A hub-motor wheel is held at both ends of its fixed axle. This plate holds the outer end and ties it to the vehicle's frame.

Datum: the axle's centre, x to the rear, y up.

- Axle: M14 with two flats 11 mm apart, upright. The wheel must drop out downward once its nuts are loose. The plate's inner face lies against the axle's shoulder.
- Frame: the end of a 25 mm square tube, centred at (155.5, -29.5), is welded to the inner face.
- A folded stiffening channel is welded on the outer face. It starts 24 mm from the axle, 54 mm high, and narrows toward the tube.
- The ground is at y = -105.
- Load: 450 N upward at the axle, and 45 N m of motor torque through the flats.
- Indoors. Four a year.

The plate is a flat lever from axle to tube, so I laser cut it from 6 mm stainless 304 and weld it.

The slot is open downward, 11.2 mm wide for the 11 mm flats, with a flared mouth to guide the axle in. Its top lies 7 mm above the axle's centre, where the M14 thread seats, so the wheel's load presses the axle home.

The plate is 60 mm high at its front edge and narrows to 37 mm at its rear end. Beside the tube it is still 42 mm high: 450 N x 143 mm plus 45 N m is about 109 N m on 1,800 mm³, or 60 MPa. It reaches at least 4 mm past the tube on each free side, which leaves a land for the fillet weld. Sideways stiffness comes from the channel.

The part in CadQuery (millimetres):

```python
"""Outer fork plate."""

import cadquery as cq


def seen_from(origin, point):
    return point[0] - origin[0], point[1] - origin[1], *point[2:]


WHEEL_D = 210
AXLE = (-25, WHEEL_D / 2)
AXLE_THREAD = 14
AXLE_FLATS = 11
FORK_T = 6


def extruded(corners, thickness):
    """A plate with a closed outline through corners (x, y), or (x, y, radius) where the corner is rounded."""
    body = cq.Workplane("XY").polyline([c[:2] for c in corners]).close().extrude(thickness)
    for x, y, *radius in corners:
        if radius:
            corner = cq.selectors.NearestToPointSelector((x, y, thickness / 2))
            body = body.edges(corner).fillet(radius[0])
    return body


def dropout(floor):
    """Corners of the slot, open downward, that takes the axle's flats; from the rear to the front."""
    y, z = AXLE
    half, top = AXLE_FLATS / 2 + 0.1, z + AXLE_THREAD / 2
    return [(y + half + 2, floor), (y + half, floor + 3), (y + half, top, 1), (y - half, top, 1), (y - half, floor + 3), (y - half - 2, floor)]


corners = [*dropout(76), (-50, 76, 6), (-50, 136, 6), (0, 133), (147, 91, 3), (147, 54, 3), (0, 68)]
plate = extruded([seen_from(AXLE, c) for c in corners], FORK_T)

result = plate
```
